A survey quadcopter stands on four upright legs, and this piece joins one leg to the underside of its arm. Datum: the leg's axis where it meets the arm's flat underside.

The arm is 18 mm wide with 1 mm corner radii. It offers two M3 threads, 19 mm inboard and 10.5 mm outboard, which start 1.2 mm above its underside. The inboard one takes a thumb screw M3 x 8, the outboard one a cap screw M3 x 12 with a captive washer 9 mm across.

The leg is a tube 8 mm in diameter. Its top end stands 5 mm below the arm, and an M3 cross bolt passes through it across the arm, 14 mm below the arm. The foot is 190 mm down. A skid can push 30 N on it in any direction. The leg must be replaceable in the field and must not rattle. Make 400 a year.

The worst push is across the arm, because the bracket then tips over the arm's flat, only 8 mm from the screws. 30 N x 190 mm / 8 mm is 710 N, and I let the outboard screw take it all. Its 9 mm washer bears on about 54 mm² of nylon, so 13 MPa, which PA12 carries.

Printing suits a deep socket next to a counterbore. The flange is 44 x 18 mm and 2.5 mm thick. Under it a block 14 mm wide goes down 23 mm, then a tapered collar continues to 35 mm. That holds the leg over 27 mm of length.

Printed sockets come out small, so this one is reamed to 8.1 mm. A wider relief above gives the reamer somewhere to stop, and a small hole at the top lets the powder out. The outboard screw's seat lies 6 mm down, which leaves about 4 mm of its thread in the arm.

A bare leg would rattle. It has 0.1 mm of play in the 27 mm of reamed socket, which lets the foot move about 0.6 mm either way, and the socket is a closed ring, so I can't count on the cross bolt to grip the leg. So before assembly the top 30 mm of every leg, spares too, is wrapped in polyimide tape 0.06 mm thick until it needs a firm push by hand, and the tape is cut away over the bolt's holes. One turn brings an 8 mm leg to 8.12 mm, which is 0.02 mm over the socket and takes up the play.

The part in OpenSCAD (millimetres):

```openscad
// Leg bracket. Hangs from z = 0, the arm's underside, about the leg's axis.

$fn = 96;
eps = 0.01;

ARM = 18;
ARM_Z = 199;
ARM_LOW = ARM_Z - ARM / 2;
PRINTED_CLEAR = 3.4;
LEG_R = 293;
LEG_LENGTH = 185;
LEG_BOLT_Z = 176;
BRACKET_FLANGE = 2.5;
BRACKET_WIDTH = 14;
BRACKET_BLOCK = 23;
BRACKET_DEPTH = 35;
BRACKET_SEAT = 6;
BRACKET_WASHER = [9, 0.8];
LEG_SOCKET = 8.1;  // reamed as far as a relief above its floor; tape round the leg takes up the play
SOCKET_RELIEF = 3;
KNOB_R = LEG_R - 19;
BRACKET_SCREW_R = LEG_R + 10.5;

knob = KNOB_R - LEG_R;
screw = BRACKET_SCREW_R - LEG_R;
socket = LEG_SOCKET / 2;
floor_z = LEG_LENGTH - ARM_LOW;

// A rounded plate that hangs from z = 0.
module hanging_plate(length, width, depth, r) {
    translate([0, 0, -depth])
        linear_extrude(depth)
            offset(r = r)
                square([length - 2 * r, width - 2 * r], center = true);
}

module body() {
    translate([-4, 0, 0])
        hanging_plate(44, ARM, BRACKET_FLANGE, 2);
    translate([3, 0, 0])
        hanging_plate(27, BRACKET_WIDTH, BRACKET_BLOCK, 1.5);
    rotate_extrude()
        polygon([
            [0, 1 - BRACKET_BLOCK], [6.8, 1 - BRACKET_BLOCK], [6.8, -BRACKET_BLOCK],
            [5.5, -BRACKET_DEPTH], [0, -BRACKET_DEPTH]
        ]);
}

module leg_socket() {
    rotate_extrude()
        polygon([
            [0, floor_z], [socket + 0.4, floor_z],
            [socket + 0.4, floor_z - SOCKET_RELIEF], [socket, floor_z - SOCKET_RELIEF],
            [socket, 0.4 - BRACKET_DEPTH], [socket + 0.4, -BRACKET_DEPTH],
            [socket + 0.4, -BRACKET_DEPTH - eps], [0, -BRACKET_DEPTH - eps]
        ]);
}

difference() {
    body();
    leg_socket();
    for (x = [knob, 0, screw])  // the middle one lets the powder out of the socket
        translate([x, 0, -BRACKET_DEPTH / 2])
            cylinder(d = PRINTED_CLEAR, h = BRACKET_DEPTH + 2, center = true);
    translate([screw, 0, -BRACKET_SEAT - BRACKET_DEPTH])
        cylinder(r = BRACKET_WASHER[0] / 2 + 0.2, h = BRACKET_DEPTH);
    translate([0, 0, LEG_BOLT_Z - ARM_LOW])
        rotate([90, 0, 0])
            cylinder(d = PRINTED_CLEAR, h = BRACKET_WIDTH + 2, center = true);
}
```
